A toy quadcopter is packed flat and stands on four legs that the buyer fits by thumb.

- Datum: craft centre, x outward along the arm, z from the ground, mm.
- The belly is flat at z 58, out to x 56.
- Socket in the belly at x 40.3: 4.6 along x by 4.8 across, with an edge to catch on at z 63.5 and free space above.
- A round hole at x 51, about 3.0 across, is free up to z 66.
- A belly camera fills the space out to x 33.
- The foot must stand well outside the socket, at x 85 or more, so that the craft does not tip.
- Load: a quarter of 137 g at rest. In a hard landing the leg must let go before it or the body breaks, and then go back in.
- It must not turn in its socket, and must come out by a hand's pull of less than 40 N.
- Yearly need: 400,000.

The leg has to flex, snap in many times and survive landings, so I mould it in polypropylene.

A split peg of 4.4 x 4.6 mm goes into the socket. Its two prongs are 1.4 mm thick with 0.7 mm barbs. To pass the socket each bends in about 0.6 mm over 5.9 mm, a strain of 1.5 x 1.4 x 0.6 / 5.9² = 3.6%, which polypropylene takes. The barbs' backs slope at 55°, so they hold in flight but ride out under a hard pull. I estimate 35 N straight, and about 14 N on the foot.

One peg alone could twist. A stud, 2.75 mm at its tip, enters the round hole 10.7 mm farther out and stops that.

From a broad root the leg curves out to a rounded foot that ends at x 100.8. It narrows from 8.5 to about 7 mm and is a channel, open on its inner side, so the walls stay thin and the outside looks solid. The foot widens to 13.2 mm.

The part in build123d (millimetres):

```python
"""Leg."""

import math
from build123d import *

DRAFT = 0.7
BELLY_Z = 58
ROOT_SCREW = (51, 0)  # centre of the belly's round hole, which has a screw's head at its top
COUNTERBORE = 2.9
LEG_ROWS = [(BELLY_Z, 35.6, 56.5, 8.5, 4, 1.2), (56, 37.6, 58.4, 8.4, 4, 1.2), (53, 43, 61.2, 8.3, 3, 1.2), (48.5, 51, 65.2, 8.2, 1.8, 1.2),
            (42, 60, 70.7, 8, 1, 1.2), (34, 68.8, 77, 7.8, 0.6, 1.2), (24, 77.3, 83.7, 7.5, 0.5, 1.2), (13, 84.6, 89.9, 7.1, 0.5, 1.2),
            (2.4, 89.9, 94.9, 7.2, 0.6, 1.2)]
FOOT_X, FOOT_WIDE, FOOT_HIGH, FOOT_WALL, SOLE_STEP, ANKLE_R = (90.4, 100.8), 13.2, 3.2, 0.9, (1.6, 1.1), 2.2
PEG_X, PEG, PRONG, BARB, BARB_BACK, SOCKET_TOP = 40.3, (4.4, 4.6), 1.4, 0.7, 55, 63.5
STUD_D, STUD_TOP = COUNTERBORE - 0.15, 62  # stands in the belly's round hole and keeps the leg from turning


def pin(d, root, tip, draft=DRAFT):
    """An upright boss or core pin, d across at its tip and wider toward its root."""
    plane, long = Plane((0, 0, root), z_dir=(0, 0, tip - root)), abs(tip - root)
    return Solid.make_cone(d / 2 + long * math.tan(math.radians(draft)), d / 2, long, plane) if draft else Solid.make_cylinder(d / 2, long, plane)


def rib(long, wide, root, tip, draft=DRAFT):
    """An upright rib or block, long by wide at its tip and larger toward its root."""
    plane, more = Plane((0, 0, root), x_dir=(1, 0, 0), z_dir=(0, 0, tip - root)), 2 * abs(tip - root) * math.tan(math.radians(draft))
    foot, way = Face.make_rect(long + more, wide + more, plane), Vector(0, 0, tip - root)
    return Solid.extrude_taper(foot, way, draft) if draft else Solid.extrude(foot, way)


def teardrop(head_x, head_r, tail_x, tail_r):
    """Two circles on the x axis and the tangents between them."""
    lean = math.asin((head_r - tail_r) / (head_x - tail_x))
    a = Vector(head_x - head_r * math.sin(lean), head_r * math.cos(lean))
    b = Vector(tail_x - tail_r * math.sin(lean), tail_r * math.cos(lean))
    with BuildSketch() as drop:
        with BuildLine():
            ThreePointArc((a.X, -a.Y), (head_x + head_r, 0), a)
            Line(a, b)
            ThreePointArc(b, (tail_x - tail_r, 0), (b.X, -b.Y))
            Line((b.X, -b.Y), (a.X, -a.Y))
        make_face()
    return drop.face()


def leg_section(z, inner, outer, wide, inner_r, outer_r):
    with BuildSketch(Plane.XY.offset(z)) as section:
        with Locations(((inner + outer) / 2, 0)):
            Rectangle(outer - inner, wide)
        fillet(section.vertices().group_by(Axis.X)[0], inner_r)
        fillet(section.vertices().group_by(Axis.X)[-1], outer_r)
    return section.sketch


def leg_back(under):
    """All that lies below the leg's outer face, moved inward by under."""
    with BuildPart() as below:
        with BuildSketch(Plane.XZ):
            with BuildLine():
                back = Spline(*[(outer - under, z) for z, _, outer, *_ in LEG_ROWS])
                Polyline(back @ 1, ((back @ 1).X, -20), (0, -20), (0, BELLY_Z), back @ 0)
            make_face()
        extrude(amount=30, both=True)
    return below.part


with BuildPart() as groove:
    with BuildSketch():
        add(teardrop(-60, 3.6, -87.9, 2.3).mirror(Plane.YZ))
    extrude(amount=BELLY_Z, dir=(0, 0, 1), taper=0.55)
    add(leg_back(1.35), mode=Mode.INTERSECT)
with BuildPart() as pocket:  # cores the root from its hidden side
    with BuildSketch(Plane.XY.offset(BELLY_Z + 1).rotated((180, 0, 0))):
        with Locations((49.4, 0)):
            RectangleRounded(12.2, 6.4, 1)
    extrude(amount=14, taper=1)
    split(bisect_by=Plane((43, 0, 54.4), z_dir=(0.6, 0, 1)), keep=Keep.TOP)
    with Locations(ROOT_SCREW):
        add([rib(0.9, 8, BELLY_Z - 14, BELLY_Z + 1), pin(STUD_D + 0.4, BELLY_Z - 14, BELLY_Z + 1)], mode=Mode.SUBTRACT)
with BuildPart() as leg:
    loft([leg_section(*row) for row in LEG_ROWS])
    with BuildPart() as foot:
        with BuildSketch(Plane.XY.offset(FOOT_HIGH).rotated((180, 0, 0))):
            with Locations((FOOT_X[1] - FOOT_WIDE / 2, 0)):
                Circle(FOOT_WIDE / 2)
                Rectangle(FOOT_WIDE, FOOT_WIDE, align=(Align.MAX, Align.CENTER))
            with Locations((FOOT_X[0], 0)):
                Rectangle(FOOT_WIDE, 2 * FOOT_WIDE, align=(Align.MAX, Align.CENTER), mode=Mode.SUBTRACT)
        extrude(amount=FOOT_HIGH, taper=3)
        with BuildSketch(Plane.XZ), Locations((FOOT_X[0], 0)):  # step across the sole
            Polygon((-1, 0), (SOLE_STEP[0] + 0.5, 0), (SOLE_STEP[0], SOLE_STEP[1]), (-1, SOLE_STEP[1]), align=None)
        extrude(amount=FOOT_WIDE, both=True, mode=Mode.SUBTRACT)
        fillet([e for e in foot.faces().sort_by(Axis.Z)[-1].edges() if (e @ 0.5).X > FOOT_X[0] + 1], 0.3)
    with BuildSketch(Plane.YZ.offset(FOOT_X[0] + 0.2)):  # the leg's sides blend into the foot
        reach = LEG_ROWS[-1][3] / 2 - 0.1 + ANKLE_R
        with Locations((0, FOOT_HIGH)):
            Rectangle(2 * reach - 0.8, 2 * ANKLE_R - 0.4)
        with Locations((0, FOOT_HIGH + ANKLE_R)), GridLocations(2 * reach, 0, 2, 1):
            Circle(ANKLE_R, mode=Mode.SUBTRACT)
    extrude(amount=2.4)
    with BuildSketch(Plane.XY.offset(FOOT_HIGH)):  # cores the toe from above
        with Locations((FOOT_X[1] - FOOT_WIDE / 2, 0)):
            Circle(FOOT_WIDE / 2 - FOOT_WALL)
        with Locations((LEG_ROWS[-1][2] + 0.4, 0)):
            Rectangle(FOOT_WIDE, FOOT_WIDE, align=(Align.MAX, Align.CENTER), mode=Mode.SUBTRACT)
    extrude(amount=FOOT_WALL - FOOT_HIGH, taper=3, mode=Mode.SUBTRACT)
    add([groove.part, pocket.part], mode=Mode.SUBTRACT)
    with Locations(ROOT_SCREW):
        add(pin(STUD_D, BELLY_Z - 1, STUD_TOP))
    chamfer(leg.faces().sort_by(Axis.Z)[-1].edges(), 0.4)
    with Locations((PEG_X, 0)):  # dimple in the heel
        add(pin(1.1, BELLY_Z - 6, BELLY_Z - 2.9), mode=Mode.SUBTRACT)
    with BuildSketch(Plane.YZ.offset(PEG_X)):  # split peg: a thumb pushes it in; its barbs' ramped backs hold the leg up, and let go at a straight pull of about 35 N
        a, b, neck = PEG[1] / 2 - PRONG, PEG[1] / 2, SOCKET_TOP - 0.1
        crest = neck + BARB / math.tan(math.radians(BARB_BACK))
        Polygon((a, BELLY_Z), (b, BELLY_Z), (b, neck), (b + BARB, crest), (b + BARB, crest + 0.4), (b - 0.3, crest + 2.4), (a + 0.1, crest + 2.4), align=None)
        mirror(about=Plane.YZ)
    extrude(amount=PEG[0] / 2, both=True)

result = leg.part
```
